The stem carries an air piston's force into a vacuum valve, through a bellows. Heights are from the link's pin at its lower end, valve shut.

- Link: 12 mm pin; bushed link with 15 mm end radius, 14.1 mm wide with its washers. The pin has an 18 mm head and an 18.5 mm clip, 29.7 mm apart.
- Bellows end disc: 32 mm bore, underside at 66 mm, joined leak-tight.
- Guide bush: 32 mm bore with a seal, from 197 to 276 mm. The stroke is 124 mm upward.
- Piston: 32 mm socket from 276 to 288 mm with a seal at 281 mm, M16 × 2 thread to 308 mm, then an 8 mm jam nut. It must be adjustable along the stem by up to 2 mm.

Everything below the disc must pass a 66 mm bore. Force is 11 kN down and 10 kN up, with the link leaning up to 12°. 50 a year.

The disc is welded on and the lower end lives in vacuum, so the stem is 304L. It is turned, then milled for the fork, and its 31.95 mm shaft is ground for the bush and seals.

If the stroke jams just short of shut, the leaning link pushes sideways with 2.4 kN, 197 mm below the bush. That is 149 MPa in the shaft, and the thrust adds 14 MPa, against about 170 MPa proof strength.

The lower end is 40 mm across, and its top at 66 mm is the shoulder for the disc. A 14.3 mm slot takes the link and runs 17 mm above the pin to clear the link's round end. Flats 29.3 mm apart let the pin's head and clip sit within the 40 mm circle.

The shaft ends at 286 mm, 2 mm short of the socket's floor, which leaves the piston its adjustment. The M16 thread starts with a 13 mm undercut, where 11 kN gives 83 MPa.

CAD program (build123d, mm):

```python
"""Stem. The clevis pin's axis is y."""

from build123d import *

PIN = 12
PIN_PLAY = 0.05
LINK_T = 12.3
LINK_GAP = 1
SLOT = LINK_T + 2 * LINK_GAP
FLOOR_H = 259
BASE_H = 8
LIP_H = 2
BELLOWS_L = 44
STEM_D, STEM_THREAD, THREAD_L, UNDERCUT_D, UNDERCUT_L = 32, 16, 34, 13, 4
CLEVIS_D, CLEVIS_W, CLEVIS_UP, CLEVIS_DOWN, CLEVIS_SLOT = 40, 29.3, 66, 14, 17  # its pin comes out below the bellows
COLLAR_H = 5
SOCKET_H = 12
SETTING = 2
DISC_H = BASE_H + LIP_H + BELLOWS_L
PISTON_H = FLOOR_H + COLLAR_H  # the piston lands on the guide bush; this and DISC_H are heights from 12 mm above the pin
STEM_L = PISTON_H + SOCKET_H - SETTING - DISC_H + CLEVIS_UP
UP = (Align.CENTER, Align.CENTER, Align.MIN)


def tube(outer, inner, z, height):
    with BuildPart() as p:
        with BuildSketch(Plane.XY.offset(z)):
            Circle(outer / 2)
            Circle(inner / 2, mode=Mode.SUBTRACT)
        extrude(amount=height)
    return p.part


def groove(outer, inner, middle, width):
    add(tube(outer, inner, middle - width / 2, width), mode=Mode.SUBTRACT)


def facing(point, normal):
    return Plane(point, z_dir=normal).location


def rim(p, d, *heights):
    """The round edges of one diameter at the given heights."""
    return [e for e in p.edges().filter_by(GeomType.CIRCLE)
            if abs(2 * e.radius - d) < 0.001 and any(abs(e.arc_center.Z - z) < 0.001 for z in heights)]


with BuildPart() as p:
    Cylinder(STEM_THREAD / 2, STEM_L + THREAD_L, align=UP)
    Cylinder((STEM_D - PIN_PLAY) / 2, STEM_L, align=UP)
    with Locations((0, 0, -CLEVIS_DOWN)):
        Cylinder(CLEVIS_D / 2, CLEVIS_DOWN + CLEVIS_UP, align=UP)
        Box(CLEVIS_D, SLOT, CLEVIS_DOWN + CLEVIS_SLOT, align=UP, mode=Mode.SUBTRACT)
        with GridLocations(0, CLEVIS_W + SLOT, 1, 2):  # flats for the pin's head and clip
            Box(CLEVIS_D, SLOT, CLEVIS_DOWN + CLEVIS_SLOT, align=UP, mode=Mode.SUBTRACT)
    groove(STEM_THREAD, UNDERCUT_D, STEM_L + UNDERCUT_L / 2, UNDERCUT_L)
    chamfer(rim(p, STEM_THREAD, STEM_L + THREAD_L) + rim(p, STEM_D - PIN_PLAY, STEM_L), 1.5)
    with Locations(facing((0, 0, 0), (0, 1, 0))):
        Hole(PIN / 2)

result = p.part
```
